A ring is wanted for each end of a magnet rotor, two per motor and 5,000 a year. It closes the magnet rows and gives the balancing bench somewhere to add weight.

It sits on a ground 50.04 mm shaft seat, against the end of a steel core. At the front, a shaft collar leaves exactly 6 mm for it; at the rear there are 7 mm. The magnets' outside is 86 mm, and an aramid band wound over them continues 3 mm onto the ring. The rear core has two studs facing the ring, 4.8 mm wide and 1.5 mm high, opposite each other on a 68 mm circle. The same ring must serve both ends.

It turns at up to 3,500 rpm and must not lead flux from one magnet to the next.

Steel would short the magnets' ends, so the ring is aluminium. It is a plain round shape, turned from 6061-T6 tube and parted off at 6 mm, which fits the front gap and leaves 1 mm spare at the rear.

The outside is 86 mm, flush with the magnets, so the band runs onto it without a step. The bore is 50.1 mm. That slides along the seat with 0.06 mm of play and leaves room for adhesive; the ring carries no torque and needs no shrink.

Twelve 5 mm holes on the 68 mm circle go right through. Two opposite holes clear the core's studs, and the others take balancing putty at 30 degree steps. The edges of the rim and the bore are broken 0.5 mm.

The part in CadQuery (millimetres):

```python
"""Balance ring. Closes the magnet rows; its holes take balancing putty, and the last core's studs."""

import cadquery as cq

LEAD_IN = 0.5
CORE_BORE = 50
MAGNET_D = 86
BALANCE_T, BALANCE_CIRCLE, BALANCE_HOLE, BALANCE_HOLES = 6, 68, 5, 12
BALANCE_BORE = CORE_BORE + 0.1  # slides along the cores' seat, and is bonded

result = (
    cq.Workplane("XY")
    .circle(MAGNET_D / 2)
    .circle(BALANCE_BORE / 2)
    .extrude(BALANCE_T)
    .edges("%CIRCLE")
    .chamfer(LEAD_IN)
    .copyWorkplane(cq.Workplane("XY"))
    .polarArray(BALANCE_CIRCLE / 2, 0, 360, BALANCE_HOLES)
    .circle(BALANCE_HOLE / 2)
    .cutThruAll()
)
```
